Design the thumb-side half of the middle finger's first segment, for a prosthetic hand. Both halves meet at y = 0. Origin on the knuckle axle, x to the middle joint at 39, y along the axle toward the thumb, z palmward.

- Knuckle drive: reaches y = 5.7 and 9 round the axle; a lug passes at 11.7 on the front and back-of-hand side.
- Axle cap: six-lobed boss, 10 across, from y = 5.75; head 10.6 across, y = 7.8 to 8.4.
- Middle joint: barrel 4.44 diameter, reaching y = 5; M3 button-head screw, head 5.7. The next segment's tongue is 7.2 wide in all.
- Steel link, 2.5 thick, runs in the middle plane to the tongue's palm side.
- Bonded rubber grip, 0.9 thick, on the palm side, x = 10 to 32.

Neighbouring fingers are 17.5 and 18.5 away. The finger takes 50 N at x = 19, and 3 N m in a fall. 50 a year.

The segment has to close round a drive, a link and a barrel that are already joined, so it is split along its middle. Its hollow, sculpted shape suits powder-printed PA12, which needs no tool at 50 a year.

Printing is too coarse for the two seats that carry load. The cap's lobed seat and the barrel's 4.5 mm bore are milled afterwards. The lobes' flanks lie 3.5 to 5 mm from the axle, 4.25 mm on average. With 3 N m shared by two halves, each cap gives 1.5 N m ÷ 4.25 mm = 353 N to six lobes, or 59 N per lobe.

The cheek beside the drive runs from y = 6.0 to 8.4, which clears the drive by 0.3 mm and the next finger too. At the middle joint the inner face stands at 3.85 mm, 0.25 mm from the tongue. The screw clamps 1 mm of nylon against the barrel. A window on the palm side lets the link through, and a 0.9 mm recess takes the grip.

The part in CadQuery (millimetres):

```python
"""Long radial half."""

import math
import cadquery as cq

THROUGH = 100
PRESS = 0.02
BUSH_OUTER = 5.7
CHEEK_IN = BUSH_OUTER + 0.3
CHEEK_OUT = 8.4
CAP_HEAD = 0.6
CAP_RECESS_D = 11
CAP_CORNER = 0.8
LOBES, LOBE_D, LOBE_NOTCH_D = 6, 10, 3
INNER = 39  # knuckle to middle joint
ROOT_R = 9
JOINT_R = 5.2
WINDOW_W = 7.7
WINDOW_L = 13.5
BARREL_D = 4.5
BARREL_L = 10
JOINT_SCREW_Y = 6
JOINT_RECESS_D = 6.2
GRIP_T, GRIP_FROM, GRIP_SHORT, GRIP_EDGE = 0.9, 10, 7, 1


def cross_section(x, y0, y1, z0, z1, n, mid):
    """The outline across X at x: y0 to y1 wide at height mid, z0 to z1 high. n: 2 an ellipse, 3 full, 6 nearly square."""
    y, half, halves = (y0 + y1) / 2, (y1 - y0) / 2, []
    turns = [k * math.pi / 400 for k in range(401)]
    rise = [math.sin(t) ** (2 / n) if 0 < k < 400 else 0 for k, t in enumerate(turns)]
    for high in (z1 - mid, z0 - mid):
        fine = [
            cq.Vector(x, y + half * math.copysign(abs(math.cos(t)) ** (2 / n), math.cos(t)), mid + high * r)
            for t, r in zip(turns, rise)
        ]
        run = [0]
        for a, b in zip(fine, fine[1:]):
            run.append(run[-1] + (b - a).Length)
        points = [fine[0]]
        for k in range(1, 12):
            s = run[-1] * k / 12
            i = sum(r <= s for r in run) - 1
            points.append(fine[i] + (fine[i + 1] - fine[i]) * ((s - run[i]) / (run[i + 1] - run[i])))
        points.append(fine[-1])
        ways = [cq.Vector(0, 0, math.copysign(run[-1] / 12, way * high)) for way in (1, -1)]
        halves.append(cq.Edge.makeSpline(points, tangents=ways, parameters=list(range(13)), scale=False))
    return cq.Wire.assembleEdges(halves)


def rounded(row, depth):
    """Rows that close an end over depth, as a barrel about Y."""
    x, y0, y1, z0, z1, n, mid = row
    out = []
    for f in (0.12, 0.2, 0.3, 0.4, 0.5, 0.6, 0.7, 0.8, 0.87, 0.93, 0.97, 0.99, 1):
        along = 1 - math.sqrt(1 - f ** 2)
        out.append((x + depth * along, y0, y1, mid + (z0 - mid) * f, mid + (z1 - mid) * f, n, mid))
    return out


def even(rows, count):
    """Rows at even steps, on curves that pass through the given ones and never overshoot them."""
    steps = [math.hypot(b[0] - a[0], max(abs(v - u) for u, v in zip(a[1:5], b[1:5]))) for a, b in zip(rows, rows[1:])]
    rates = [[(v - u) / h for u, v in zip(a, b)] for a, b, h in zip(rows, rows[1:], steps)]
    slopes = [
        rates[0],
        *([2 * p * q / (p + q) if p * q > 0 else 0 for p, q in zip(a, b)] for a, b in zip(rates, rates[1:])),
        rates[-1],
    ]
    out = []
    for i in range(count):
        s, k = i * sum(steps) / (count - 1), 0
        while k < len(steps) - 1 and s > steps[k]:
            s, k = s - steps[k], k + 1
        t, h = s / steps[k], steps[k]
        out.append([
            (1 + 2 * t) * (1 - t) ** 2 * a + t * (1 - t) ** 2 * h * p + t * t * (3 - 2 * t) * b + t * t * (t - 1) * h * q
            for a, b, p, q in zip(rows[k], rows[k + 1], slopes[k], slopes[k + 1])
        ])
    return out


def body(rows, depth, start, end, sections=22):
    """A smooth solid along X through rows, its face sunk by depth. start, end: the length over which that end is rounded."""
    near = [(rows[max(k - 1, 0)], rows[min(k + 1, len(rows) - 1)]) for k in range(len(rows))]
    rows = [
        (
            r[0],
            *(r[i] + depth * math.hypot(1, (b[i] - a[i]) / (b[0] - a[0])) * (1 if i % 2 else -1) for i in range(1, 5)),
            *r[5:],
        )
        for r, (a, b) in zip(rows, near)
    ]
    for way, length in ((1, start), (-1, end)):
        first, *rest = rows[::way]
        first = (first[0] + way * depth, *first[1:])
        rows = (rounded(first, way * (length - depth)) + rest)[::way]
    return cq.Workplane(obj=cq.Solid.makeLoft([cross_section(*r) for r in even(rows, sections)]))


def lobes(more=0):
    """The six-lobed outline by which a cap drives its cheek."""
    return (
        cq.Sketch()
        .circle(LOBE_D / 2 + more)
        .parray(LOBE_D / 2, 0, 360, LOBES)
        .circle(LOBE_NOTCH_D / 2 - more, mode="s")
        .reset()
        .vertices()
        .fillet(CAP_CORNER + more)
    )


def inner_skin(depth=0):
    rows = (
        (-ROOT_R, -CHEEK_OUT, CHEEK_OUT, -ROOT_R, ROOT_R, 4.5, 0),
        (4, -CHEEK_OUT, CHEEK_OUT, -ROOT_R, 8.7, 4.2, 0),
        (13, -8.1, 8.1, -8.8, 7.3, 3.1, 0),
        (INNER - 8, -7.5, 7.5, -7.7, 5.6, 3, 0),
        (INNER + JOINT_R, -7.2, 7.2, -6.8, JOINT_R, 3.6, 0),
    )
    return body(rows, depth, ROOT_R, JOINT_R)


grip = (
    cq.Workplane("XY", origin=(GRIP_FROM, 0, GRIP_EDGE))
    .box(INNER - GRIP_SHORT - GRIP_FROM, 2 * THROUGH, THROUGH - GRIP_EDGE, centered=(False, True, False))
    .cut(inner_skin(GRIP_T))
)

# fork round the knuckle housing
knuckle_fork = (
    cq.Workplane("XZ")
    .polyline([(-12, -12), (9.5, -12), (9.5, -7.6), (11.5, -4.2), (12.2, -1), (12.2, 1.2), (8, 5.9), (5, 8.1), (5, 12), (-12, 12)])
    .close()
    .extrude(CHEEK_IN, both=True)
)

# way of the link, and fork round the outer segment
link_way = (
    cq.Workplane("XZ")
    .polyline([
        (8, -8.6), (12, -6.9), (INNER - 8, -5.6), (INNER - 2.5, -5.6), (INNER - 2.5, -12),
        (INNER + 9, -12), (INNER + 9, 4.1), (INNER - 9, 4.1), (8, 4.6),
    ])
    .close()
    .extrude(WINDOW_W / 2, both=True)
)

window_start = INNER - WINDOW_L + WINDOW_W / 2
link_window = (
    cq.Workplane("XY", origin=((window_start + THROUGH) / 2, 0, -3))
    .slot2D(THROUGH - window_start + WINDOW_W, WINDOW_W)
    .extrude(THROUGH + 3)
)

# this seat and the barrel's are milled after printing
cap_seat = cq.Workplane("XZ").placeSketch(lobes(-PRESS)).extrude(THROUGH, both=True)
joint_hole = cq.Workplane("XZ").center(INNER, 0).circle(1.6).extrude(THROUGH, both=True)
barrel = cq.Workplane("XZ").center(INNER, 0).circle(BARREL_D / 2).extrude(BARREL_L / 2, both=True)

cap_recess = cq.Workplane("XZ", origin=(0, CHEEK_OUT - CAP_HEAD, 0)).circle(CAP_RECESS_D / 2).extrude(-3)
joint_recess = cq.Workplane("XZ", origin=(INNER, JOINT_SCREW_Y, 0)).circle(JOINT_RECESS_D / 2).extrude(-3)

half_space = cq.Workplane("XY").box(2 * THROUGH, THROUGH, 2 * THROUGH, centered=(True, False, True))

result = (
    inner_skin()
    .cut(grip)
    .cut(knuckle_fork)
    .cut(link_way)
    .cut(link_window)
    .cut(cap_seat)
    .cut(joint_hole)
    .cut(barrel)
    .cut(cap_recess)
    .cut(joint_recess)
    .intersect(half_space)
)
```
